We are building a light shaker table that has to stay stiff up to 100 Hz; its hub and rim are aluminium. Your part is the radial rib that runs to the middle of a side. Heights are measured down from the underside of the table top, radii from the table's axis.

The rib meets the hub tube at radius 279.4 mm. Below lies the hub plate, of radius 365 mm, with its upper face 362 mm down and its lower face 410 mm down. The outer end meets the rim's inner face at 874.6 mm. Curved webs 12.7 mm thick are welded to both flanks, between radii of 647 and 660 mm, and reach 200 mm down. The rib must back them fully.

Allow 5 kN up or down at the outer end. Every kilogram costs test force. 48 a year.

Stiffness per kilogram decides this part: deep at the hub, shallow at the rim. It is one flat laser-cut blank of 5052-H32, 19.05 mm thick, an alloy that welds well.

The upper edge follows the table top. The inner end steps over the hub plate and runs down its rim, to 405 mm below the top. From there the lower edge rises straight to 57 mm at the outer end. At radius 660 mm the rib is still 203 mm deep, so it backs the 200 mm webs.

With 5 kN at the end, the highest bending stress lies 83 mm in from the tip, where the rib is 114 mm deep. It is 10 MPa, so strength is not what sets the depth.

The part in CadQuery (millimetres):

```python
"""Middle rib. x is the radius from the table's axis; y is the height over the hub plate's lower face, with the underside of the
table top at y = 409.9."""

from math import cos, radians, sin
import cadquery as cq

T19 = 19.05
T25 = 25.4
T38 = 38.1
T51 = 50.8
TABLE = 1800
TABLE_TOP = 2200
FACING = 3  # taken off the top and the hub once the table is welded and stress-relieved
TABLE_T = T38 - FACING
HUB_T = T51 - FACING
TABLE_UNDER = TABLE_TOP - TABLE_T
HUB_D = 730
HUB_Z = 1755
HUB_TUBE_D = 558.8
RIB_ROOT_Z = 1760
RIB_TIP_Z = 2108
angle = 0

tip = (TABLE / 2 - T25 - T19 / 2 * sin(radians(angle))) / cos(radians(angle))

result = (
    cq.Workplane("XY")
    .polyline([
        (HUB_TUBE_D / 2, HUB_T),
        (HUB_D / 2, HUB_T),
        (HUB_D / 2, RIB_ROOT_Z - HUB_Z),
        (tip, RIB_TIP_Z - HUB_Z),
        (tip, TABLE_UNDER - HUB_Z),
        (HUB_TUBE_D / 2, TABLE_UNDER - HUB_Z),
    ])
    .close()
    .extrude(T19)
)
```
